- Two of these pins, one from each side, form the elbow of a robot arm. 900 a year.
- Datum: the lower arm's middle plane; distances run outward along the elbow's axis.
- Lower arm (aluminium): face at 58.5 mm, with a 30 mm bore down to 44 mm and an M12 thread below that.
- Upper arm: turns on a tapered roller bearing 35 x 62 x 18, from 70 to 88 mm.
- A lock nut M35 x 1.5, 8 mm wide, follows at 88 mm. The two nuts centre the upper arm and set both bearings' preload.
- Seal: 42 x 55 x 8, from 61 to 69 mm.
- A cap closes the bore at 100 mm.
- Load: up to 8 kN across the pin, at 85 mm. That is the bearing's pressure centre, 15 mm from the back of its outer ring, which rests on a shoulder at 70 mm.
- The pin must go in from outside, with the upper arm already in place.

The pin is a short cantilever with a bearing, a seal track and a thread on one axis. That is lathe work, in C45, with the seats ground.

- A 29.97 mm pilot enters the arm and stops 1 mm short of the bore's floor, so the 42 mm collar seats on the arm's face. The same collar is the seal's track.
- The bearing's shoulder stands at 69 mm, 1 mm clear of the cone. The cone can then slide on its 35 mm seat, and the nut alone decides the preload.
- One M12 screw runs through a 13.5 mm hole. Its head lies in a 20 mm counterbore, inside the threaded end, and stays under the cap.
- The weakest section is the pilot at the arm's face: 8 kN × 26.5 mm bends it with 84 MPa, even if the clamped collar gave no help.

CAD program (FreeCAD, mm):

```python
"""Stub shaft."""

import FreeCAD as App
import Part
from FreeCAD import Vector

SLIP = 0.03
EDGE = 0.5
CLEARANCE = {3: 3.4, 4: 4.5, 5: 5.5, 6: 6.6, 8: 9, 10: 11, 12: 13.5, 16: 18.5}
ELBOW_BEARING = (35, 62, 18)
ELBOW_SEAL = (42, 55, 8)

NECK_HALF = 58
STUB_PILOT, STUB_FROM = 30, 45
HEAD_FACE = NECK_HALF + 0.5
ELBOW_BEARING_AT = 70
STUB_SEAT = 83
STUB_END = 97
STUB_SHOULDER = ELBOW_BEARING_AT - 1

pilot = (STUB_PILOT - SLIP) / 2
head = ELBOW_SEAL[0] / 2
journal = ELBOW_BEARING[0] / 2  # its end is M35 x 1.5
bore = CLEARANCE[12] / 2
screw_head = 20 / 2

# The corners (radius, level), anticlockwise from the start, with every outer edge chamfered
corners = [
    (pilot - EDGE, STUB_FROM),
    (pilot, STUB_FROM + EDGE),
    (pilot, HEAD_FACE),
    (head - EDGE, HEAD_FACE),
    (head, HEAD_FACE + EDGE),
    (head, STUB_SHOULDER - EDGE),
    (head - EDGE, STUB_SHOULDER),
    (journal, STUB_SHOULDER),
    (journal, STUB_END - EDGE),
    (journal - EDGE, STUB_END),
    (screw_head + EDGE, STUB_END),
    (screw_head, STUB_END - EDGE),
    (screw_head, STUB_SEAT),
    (bore + EDGE, STUB_SEAT),
    (bore, STUB_SEAT - EDGE),
    (bore, STUB_FROM + EDGE),
    (bore + EDGE, STUB_FROM),
]

points = [Vector(radius, 0, level) for radius, level in corners]
half = Part.Face(Part.makePolygon(points + points[:1]))

result = Part.makeSolid(half.revolve(Vector(0, 0, 0), Vector(0, 0, 1), 360))
Part.show(result)
```
